Shaking speed on our laboratory water bath is set with a potentiometer on the sloping control panel. Design its knob.

Heights are from the panel's metal face.
- Shaft: 6 mm diameter, ending at 11 mm, with a flat 2 mm from the axis from 5.2 mm up to the end.
- Threaded bush: 8 mm diameter, up to 5 mm.
- Nut: 11 mm across flats, up to 2 mm.
- Overlay: its surface is at 0.7 mm. The speed scale's innermost ring has a radius of 16 mm and must stay visible.

The knob turns through 280° against an estimated 20 N mm at most. Seen from the front, its mark must stand 50° anticlockwise from the middle of the shaft's flat, or the scale reads wrong. It must not slip on the shaft. Hands may be wet, and the panel is wiped with 70% ethanol. We fit one per bath and build 300 baths a year.

At 300 a year a mould would not pay, so the knob is turned from ABS bar.

A diameter of 24 mm leaves 4 mm to the scale's inner ring and needs only 20 / 12 = 1.7 N at the rim. The knob is 13 mm high, with its top edge rounded to 2.5 mm, and sits 2 mm above the metal, so it runs 1.3 mm clear of the overlay.

Underneath, a recess 15 mm wide and 3.5 mm deep goes over the bush with 0.5 mm to spare above it. The 6 mm bore is 10 mm deep: the shaft ends 1 mm short of its bottom, and 3 mm of solid top remain.

A radial hole tapped M3 takes a set screw. It lies 6 mm up the knob, 8 mm from the panel, which is the middle of the shaft's flat. Screw on flat stops slipping and also fixes the angle. The mark, a 1.5 mm dot drilled 0.6 mm deep, is therefore placed 50° from that hole.

CAD program (CadQuery, mm):

```python
"""Knob. Heights are from its underside, which sits 2 mm above the panel's metal face."""

from math import cos, radians, sin
import cadquery as cq

KNOB_D = 24
KNOB_H = 13
KNOB_SCREW_H = 6


def polar(r, angle):
    return r * cos(radians(angle)), r * sin(radians(angle))


KNOB_BORE, KNOB_RECESS, KNOB_EDGE, KNOB_DOT, KNOB_SCREW_AT = (6, 10), (15, 3.5), 2.5, 8, -50

knob = cq.Workplane("XY").circle(KNOB_D / 2).extrude(KNOB_H).faces(">Z").edges().fillet(KNOB_EDGE)

for d, depth in (KNOB_BORE, KNOB_RECESS):
    knob = knob.cut(cq.Workplane("XY").circle(d / 2).extrude(depth))

dot = cq.Workplane("XY", origin=(KNOB_DOT, 0, KNOB_H)).circle(1.5 / 2).extrude(-0.6)

# The screw hole runs from the axis out through the side
screw_plane = cq.Plane(
    origin=(0, 0, KNOB_SCREW_H), xDir=(0, 0, 1), normal=(*polar(1, KNOB_SCREW_AT), 0)
)
screw = cq.Workplane(screw_plane).circle(3 / 2).extrude(KNOB_D)

result = knob.cut(dot).cut(screw)
```
